- Closes the cell bay in a toy robot's back. Only a screwdriver may open it, and no loose part may come off with it.
- Datum: middle of the opening's lower edge, at the back's outer face; depths go inward.
- Opening: 48.1 mm wide, 59.1 mm high, with a round-ended notch 7.9 mm wide at the top, centred at height 63.
- A frame 1.6 mm wide, 1.5 mm deep, carries the door round the opening.
- Three AA cells lie behind it; the thickest reach to depth 1.55 mm.
- Threaded insert M2.5 x 4: height 63, its face at depth 6.5, in the floor of a round well 7.7 mm wide.
- Below the lower edge the back's skin is 1.4 mm thick, with room behind it at two slots, 6.4 mm wide, 6 mm either side of the middle.
- 200,000 a year; it must stay shut when the toy is dropped.

The cells leave 1.55 mm, so the door is a flat plate of 1.5 mm, flush with the back and 0.2 mm clear all round. It is moulded in ABS.

Two tabs, 6 mm wide and 1.3 mm thick, reach 2 mm under the skin at the bottom. One screw at the top then holds the other end. Whether they keep the door shut in a drop, with 69 g of cells thrown against it, is still to be tested.

That screw must stay with the door. It is an M2.5 x 8 with a neck of 1.8 mm behind 3 mm of thread. Its head, 4.5 mm wide in a well of 4.7 mm, sits on a web 1.2 mm thick with a 2.05 mm hole, which clears the neck but not the thread. The screw is driven through once, at assembly. Undone, its thread lies in a 2.8 mm room below the web, 3.1 mm deep. A tube round that room reaches down to the insert.

Three grooves, 0.4 mm deep, give a finger some grip.

The part in CadQuery (millimetres):

```python
"""Battery door. The brief's datum lies at (0, 26, 62.65); heights run along +z, depths along -y."""

import math
import cadquery as cq

THIN = 1.5  # the plate's thickness
LINE = 0.4  # depth of the grooves
WELL_D, TUBE_D = 4.7, 7.2  # the well that a screw head sits in, and its outside
BAY_W = 44.6
BAY_L = 55.6
BAY_Z = 92.2
BAY_WALL = 1.6
BACK_Y = 26
DOOR_Y = BACK_Y - THIN
DOOR_SCREW_Z, DOOR_SEAT, TAB_X, TAB_W, TAB_L = 125.6, 19.5, 6, 6, 2.2
DOOR_SCREW_D = 2.5
DOOR_FLOOR, DOOR_WEB, KEEP_D = 23.8, 1.2, 2.05  # under its head: a web whose hole clears the neck, but not the thread
BAY_BOTTOM, BAY_TOP = BAY_Z - BAY_L / 2, BAY_Z + BAY_L / 2


def plate(width, height, z, radius):
    """A round-cornered plate about height z, narrowing by 2 degrees toward the back."""
    outline = cq.Sketch().rect(height, width).vertices().fillet(radius)
    return cq.Workplane("ZX", origin=(0, DOOR_Y, z)).placeSketch(outline).extrude(THIN, taper=2)


def peg(d, root, tip, draft=0):
    """A pin along y on the screw's axis, d across at its tip, that thickens toward its root."""
    length = abs(tip - root)
    start, way = cq.Vector(0, root, DOOR_SCREW_Z), cq.Vector(0, math.copysign(1, tip - root), 0)
    if draft:
        return cq.Solid.makeCone(d / 2 + length * math.tan(math.radians(draft)), d / 2, length, start, way)
    return cq.Solid.makeCylinder(d / 2, length, start, way)


def make_door():
    grow = -0.05
    half, long, lug = BAY_W / 2 + BAY_WALL + grow, BAY_L / 2 + BAY_WALL + grow, TUBE_D / 2 + 0.2 + grow
    edge = BAY_BOTTOM - BAY_WALL

    door = plate(2 * half, 2 * long, BAY_Z, 1.5)
    # The lug around the screw reaches down into the plate.
    door = door.union(plate(2 * lug, 4 * lug, DOOR_SCREW_Z - lug, lug - 0.1))

    tabs = (
        cq.Workplane("XY", origin=(0, DOOR_Y - 1.3 / 2, edge - TAB_L))
        .pushPoints([(TAB_X, 0), (-TAB_X, 0)])
        .rect(TAB_W, 1.3)
        .extrude(BAY_BOTTOM + 1 - (edge - TAB_L))
    )
    door = door.union(tabs).union(peg(TUBE_D - 0.2, DOOR_Y, DOOR_SEAT, 1))

    # The screw is driven through the web once. Undone, it stays there by its neck, and its thread lies in the room beneath.
    door = (
        door.cut(peg(WELL_D, BACK_Y, DOOR_FLOOR, 1))
        .cut(peg(KEEP_D, BACK_Y, DOOR_SEAT))
        .cut(peg(DOOR_SCREW_D + 0.3, DOOR_SEAT, DOOR_FLOOR - DOOR_WEB, 1))
    )

    grooves = (
        cq.Workplane("XZ", origin=(0, BACK_Y, 0))
        .pushPoints([(0, BAY_TOP - z) for z in (5, 8, 11)])
        .slot2D(16, 1.2)
        .extrude(LINE)
    )
    return door.cut(grooves)


result = make_door()
```
